Please design the upper front half of a toy beetle's body. It also has to keep the separate, soft head from lifting out of the chin. Take x forward from the waist groove and z up from the body's widest line.

The belly meets it in a flush seam at z −3.5, which sweeps up to about z 2.9 at the waist and −1.5 beside the chin. At its widest line the body is 31 mm wide and runs from x 0.2 to about 18. Two belly posts end at z 0 at (8.5, ±3.2), with 2 mm holes 3.3 mm deep. The head lies on z 0 and passes out through the front wall. It is a half oval there, 8.2 mm wide and 2.1 mm high. The chin below it is 8.4 mm wide.

The beetle's look calls for a point that overhangs the head, ending between x 20 and 24. Children will pull on it with up to 67 N, and it must pass the toy sharp-point gauge. Yearly need: 200,000.

The overhanging point decides the mould. Black ABS is drawn upward with the parting at the widest line, and a slide from the front forms the face under the point. The same slide forms two grooves, 0.2 mm deep, beside that face. The wall reaches about 2.9 mm at the widest line so that the inside still draws.

The front wall has an arch 8.8 mm wide and 2.1 mm high. It touches the top of the head and leaves 0.3 mm at each side, so the head can't lift. The point ends 1 mm wide, to be checked on the gauge.

Two pins, 1.8 × 3 mm, are glued in the posts. They are the weak spot. A 67 N lift at the point, levered about the rear rim, puts 67 × 21.7 / 8.2 = 180 N on them, or 35 MPa. That is close to the yield of ABS and needs a pull test.

The model, in CadQuery:

```python
"""Thorax shell."""

import math
import cadquery as cq

WALL = 1.2
PLAY = 0.2  # in glued and loose fits: twice what a moulding strays
LEAD_IN = 0.3
INSIDE_ROUND = 0.5
THROUGH = 16  # longer than any wall is high
KEEL = -8.2  # the flat underside
THORAX = [
    (3.4, KEEL, 10.7, KEEL, 6.4, 0.02, 2.9, 2.3),
    (2.4, -7.7, 12.3, -7.7, 8.3, 0.05, 2.8, 2.2),
    (1.5, -6.4, 14.3, -6.4, 10.7, 0.08, 2.75, 2.1),
    (0.8, -4.5, 16.4, -4.5, 13, 0.1, 2.75, 2.02),
    (0.35, -2.3, 17.9, -2.3, 14.7, 0.11, 2.8, 2),
    (0.2, 0, 18.4, 0, 15.3, 0.11, 2.8, 2.03),
    (0.35, 3, 18.2, 2, 14.6, 0.11, 2.8, 2.07),
    (0.9, 5.7, 18, 4.1, 12.3, 0.12, 2.8, 2.15, 0.01),
    (2.5, 7.8, 17.9, 6.2, 9.4, 0.12, 2.65, 2.2, 0.04),
    (5.8, 9.1, 18.1, 8.1, 6.9, 0.1, 2.4, 2.15, 0.09),
    (9.9, 10.3, 18.6, 9.9, 5.1, 0.1, 2.2, 2.1, 0.11),
    (14, 11.9, 19.4, 11.5, 3.8, 0.08, 2.1, 2, 0.08),
    (17.5, 13.4, 20.4, 12.8, 2.5, 0.05, 2, 2, 0.02),
    (20.2, 14.6, 21.3, 13.9, 1.3, 0, 2, 2),
    (21.8, 15.2, 22, 14.8, 0.5, 0, 2, 2),  # the point is blunt, as on any toy
]
SHELL_ROW = 3
THORAX_ROOM = [
    (1.3, -4.5, 17, -4.5, 12.65, 0.15, 3, 2.02),
    (1.4, -2, 16.9, -2.3, 12.55, 0.15, 3, 2.02),
    (1.5, 0.6, 16.8, -0.1, 12.4, 0.15, 2.95, 2.02),
    (1.65, 3.1, 16.7, 2, 11.95, 0.14, 2.85, 2.03),
    (2.1, 5.1, 16.6, 3.7, 10.6, 0.12, 2.7, 2.08),
    (3.1, 6.6, 16.5, 5.3, 8.4, 0.11, 2.55, 2.15),
    (5, 7.5, 16.4, 6.7, 6.2, 0.1, 2.45, 2.15),
    (8, 8.4, 16.3, 8, 4.3, 0.1, 2.3, 2.1),
    (11.3, 9.4, 16.2, 9.2, 2.8, 0.1, 2.15, 2),
    (14, 10.4, 16.1, 10.3, 1.3, 0, 2, 2),
]
RIDGE_AT, RIDGE_WIDTH = 62, 16  # they run from the point down to the shoulders: degrees round a contour, from its front
SEAM_LEVEL, SEAM_GAP = -3.5, 0.05
SEAM_SWEEPS = [(-40, 11, 30, 2), (1.3, 4.2, 18, 6.8), (22, 5, 12, 4.8)]  # x, reach along, reach across, rise
GROOVE_DEPTH, GROOVE_WIDTH = 0.2, 0.35  # of the two seams under the thorax's point
BROW_REAR, BROW_SLOPE = 16, 0.62  # panel under the point: rear x, slope of its top edge
BROW = [(5.9, -4), (5.9, 0), (5.8, 4), (5, 6.6), (3.9, 8.6), (3, 11), (2.6, 15.5)]  # its side seams: y, z
CHIN_HALF = 4.2
HORN_REAR, HORN_HIGH = 15.6, 2.1
LEG_LEVEL = -6.1
SOCKET_LIP = 0.5  # the belly flares out this far over the root of each thigh
FLARE_BELOW, FLARE_BLEND = 4.5, 1  # the flare dies away upward at the girth, and downward over this height
SOCKET = (7.5, 12, -21)  # of the front leg: x, y, turn
FLARE = (4.6, 3.1)
PIN = 2
PIN_LENGTH = 3
PIN_STEM = 2.6
STEM_DRAFT = 0.8
THORAX_PINS = [(8.5, 3.2), (8.5, -3.2)]


def egg(turn, rear, z_rear, front, z_front, half, taper, full_rear, full_front, ridge=0):
    """The point of an egg-shaped contour that lies so many degrees round from its rear; a fullness of 2 is an ellipse, 5 nearly square."""
    c, s = -math.cos(math.radians(turn)), -math.sin(math.radians(turn))
    n = full_front if c > 0 else full_rear
    crest = math.exp(-((math.degrees(math.acos(c)) - RIDGE_AT) / RIDGE_WIDTH) ** 2)
    r = (abs(c) ** n + abs(s) ** n) ** (-1 / n) * (1 + ridge * crest)
    along = (1 + c * r) / 2
    return cq.Vector(
        rear + (front - rear) * along,
        half * s * r * (1 - taper * c * r),
        z_rear + (z_front - z_rear) * along,
    )


def ring(points):
    edge = cq.Edge.makeSpline(points, periodic=True, parameters=list(range(len(points) + 1)))
    return cq.Wire.assembleEdges([edge])


def contour(*row, count=32):
    return ring([egg(360 * k / count, *row) for k in range(count)])


def doubled(rows):
    """The rows, and one more on the smooth curve between each two."""
    rows = [(*row, 0)[:9] for row in rows]
    ends = [[3 * a - 3 * b + c for a, b, c in zip(*three)] for three in (rows[:3], rows[:-4:-1])]
    run = [ends[0], *rows, ends[1]]
    halves = [[(9 * (b + c) - a - d) / 16 for a, b, c, d in zip(*run[k:k + 4])] for k in range(len(rows) - 1)]
    return [row for pair in zip(rows, halves) for row in pair] + rows[-1:]


def flank(row, step=5):
    """Points on the left of a contour, from rear to front. Near the legs' level it swells out to the lip of each socket."""
    x, y, angle = SOCKET
    behind, ahead = FLARE
    mouth = cq.Plane(
        origin=(x, y, 0),
        xDir=(math.cos(math.radians(angle)), math.sin(math.radians(angle)), 0),
        normal=(0, 0, 1),
    )
    slope, points = (row[3] - row[1]) / (row[2] - row[0]), []
    for turn in range(0, 181, step):
        point = egg(-turn, *row)
        height = min((point.z - LEG_LEVEL) / (-LEG_LEVEL if point.z > LEG_LEVEL else FLARE_BELOW), 1)
        across, out, _ = mouth.toLocalCoords(point).toTuple()
        short = (SOCKET_LIP - out + math.hypot(SOCKET_LIP - out, FLARE_BLEND)) / 2
        share = math.cos(height * math.pi / 2) ** 2 * math.exp(-(across / (ahead if across > 0 else behind)) ** 2)
        swell = short * share * (1 - math.cos(math.radians(turn)) ** 8)
        points.append(point + (mouth.yDir + cq.Vector(0, 0, mouth.yDir.x * slope)) * swell)
    return points


def both_sides(left):
    return ring(left + [cq.Vector(p.x, -p.y, p.z) for p in left[-2:0:-1]])


def seam_height(x, y):
    return SEAM_LEVEL + sum(rise * math.exp(-((x - at) / along) ** 2 - (y / across) ** 2) for at, along, across, rise in SEAM_SWEEPS)


def under_seam():
    """All that lies under the seam between the shells and the belly."""
    seam = cq.Face.makeSplineApprox(
        [[cq.Vector(x, y, seam_height(x, y)) for y in range(-32, 33, 4)] for x in range(-54, 41, 2)],
        tol=0.005,
    )
    return cq.Workplane(obj=cq.Solid.extrudeLinear(seam, cq.Vector(0, 0, -2 * THROUGH)))


def behind_seam(seam, x, length):
    """The zone that a seam encloses, seen along the body: the seam's left half is given as y, z."""
    return (
        cq.Workplane("YZ", origin=(x, 0, 0))
        .spline([*seam, *[(-y, z) for y, z in seam[::-1]]])
        .close()
        .extrude(length)
    )


def shell_pins(places):
    """Pins inside a shell, each on a shoulder that stops on its post."""
    return (
        cq.Workplane("XY")
        .pushPoints(places)
        .circle((PIN - PLAY) / 2)
        .extrude(-PIN_LENGTH)
        .faces("<Z")
        .edges()
        .chamfer(LEAD_IN)
    )


def shell_room(rows, places):
    """The inside of a shell, less the stems of its pins."""
    stem = cq.Solid.makeCone(PIN_STEM / 2, PIN_STEM / 2 + THROUGH * math.tan(math.radians(STEM_DRAFT)), THROUGH)
    stems = cq.Workplane("XY").pushPoints(places).eachpoint(lambda loc: stem.moved(loc))
    # round the roots of the stems, not the rim of the room's top
    return (
        cq.Workplane(obj=cq.Solid.makeLoft([contour(*row) for row in rows]))
        .cut(stems)
        .edges()
        .filter(lambda e: e.BoundingBox().zmin > INSIDE_ROUND and e.BoundingBox().xmax < rows[-1][0])
        .fillet(INSIDE_ROUND)
    )


def brow(rear, half, reach=THROUGH, foot=0):
    """The zone in front of the thorax, under the edges of its point."""
    x, z = (THORAX[-1][0] + THORAX[-1][2]) / 2, (THORAX[-1][1] + THORAX[-1][3]) / 2
    return (
        cq.Workplane("XZ")
        .polyline([(rear, foot), (x + reach, foot), (x + reach, z), (x, z), (rear, z - (x - rear) * BROW_SLOPE)])
        .close()
        .extrude(half, both=True)
    )


def make_thorax_shell():
    bulb = cq.Workplane(obj=cq.Solid.makeLoft([both_sides(flank(row)) for row in doubled(THORAX)[2 * SHELL_ROW:]]))
    grooves = (
        behind_seam(BROW, BROW_REAR, THROUGH)
        .cut(behind_seam([(y - GROOVE_WIDTH, z) for y, z in BROW], BROW_REAR, THROUGH))
        .intersect(brow(BROW_REAR - 1, THROUGH, foot=-2).translate((0, 0, -1)))
        .cut(bulb.translate((-GROOVE_DEPTH, 0, 0)))
    )
    # arch that straddles the chin and bears on the head
    wide = CHIN_HALF + PLAY
    arch = (
        cq.Workplane("YZ", origin=(HORN_REAR - WALL, 0, 0))
        .moveTo(wide, SEAM_LEVEL)
        .lineTo(wide, 0)
        .ellipseArc(wide, HORN_HIGH, 0, 180)
        .lineTo(-wide, SEAM_LEVEL)
        .close()
        .extrude(4 * WALL)
    )
    return (
        bulb
        # the seams beside the face under the point
        .cut(grooves)
        .cut(shell_room(THORAX_ROOM, THORAX_PINS))
        .cut(under_seam().translate((0, 0, SEAM_GAP)))
        .union(shell_pins(THORAX_PINS))
        .cut(arch)
    )


result = make_thorax_shell()
```
